The outer side of a robot's track shows turning hubs, axle ends and bolts. A cover is wanted that keeps hands and branches off them.
- Axles lie 400 mm apart at equal height; take the front one as datum, y rearward, z up.
- Four standoffs with M5 threads end in one plane at y 63 and 333, z -35 and +35.
- The tallest axle end stops 2.5 mm short of that plane.
- The track's outer edge lies 2 mm beyond the plane; apart from screw heads, the cover must not stand out past it.
- The track's inside is a loop with ends of 95 mm radius round both axles. Snow carried into it must be able to fall out.
- The cover bears no working load. It hangs in salted slush and is taken off to tension the track.
- 4,000 a year.

With only 2 mm between the standoffs and the track's edge, the cover has to be a flat sheet. In 5052 aluminium it weighs about 0.29 kg, against 0.84 kg in steel of the same thickness, and it doesn't rust where a stone chips the paint.

Its outline is a slot shape, 512 x 110 mm, with ends nearly concentric with the axles. It hides both hubs yet leaves about 40 mm open all round to the track, where snow drops out. A plate that filled the loop would pack it. But the plate only keeps off a hand that brushes past: a flat hand, some 30 mm thick, fits through the 40 mm gap and reaches the turning wheels. A gap of 8 mm would stop fingers but hold the snow, so each plate carries a warning sign for crushed hands, 50 mm high, midway between the axles. It is printed on the paint in yellow and black, where it has no edge for ice or a branch to lift. The sign warns but stops no hand: the robot must be stopped before anyone reaches into a track.

The blank is laser-cut. Its rim is then deburred on both faces, because people handle it and paint thins out on a sharp edge. Four 5.5 mm holes give the M5 screws a little play for the tolerance of a welded frame. Nothing is bent, so the same plate fits left and right, turned over. The sign goes on only once the side is known, upright on the face that lies outside.

CAD program (build123d, mm):

```python
"""Track plate. The front axle lies at y 12, z 112, and the standoffs end at x 0."""

from build123d import *

CLEAR = {3: 3.4, 4: 4.5, 5: 5.5, 6: 6.6, 8: 9, 10: 11, 12: 13}  # clearance holes by thread
AXLE_Z, SPROCKET_Y, WHEELBASE = 112, 12, 400
PLATE_L = 512
PLATE_H = 110
PLATE_T = 2
PLATE_SCREWS = [(y, AXLE_Z + z) for y in (75, 345) for z in (-35, 35)]
ACROSS = Plane.YZ  # sketches in (y, z), heights along +x

with BuildPart() as plate:
    with BuildSketch(ACROSS):
        with Locations((SPROCKET_Y + WHEELBASE / 2, AXLE_Z)):
            SlotOverall(PLATE_L, PLATE_H)
        with Locations(*PLATE_SCREWS):
            Circle(CLEAR[5] / 2, mode=Mode.SUBTRACT)
    extrude(amount=PLATE_T)

# The warning sign, 50 high, is printed on the painted outer face, midway between the axles
result = plate.part
```
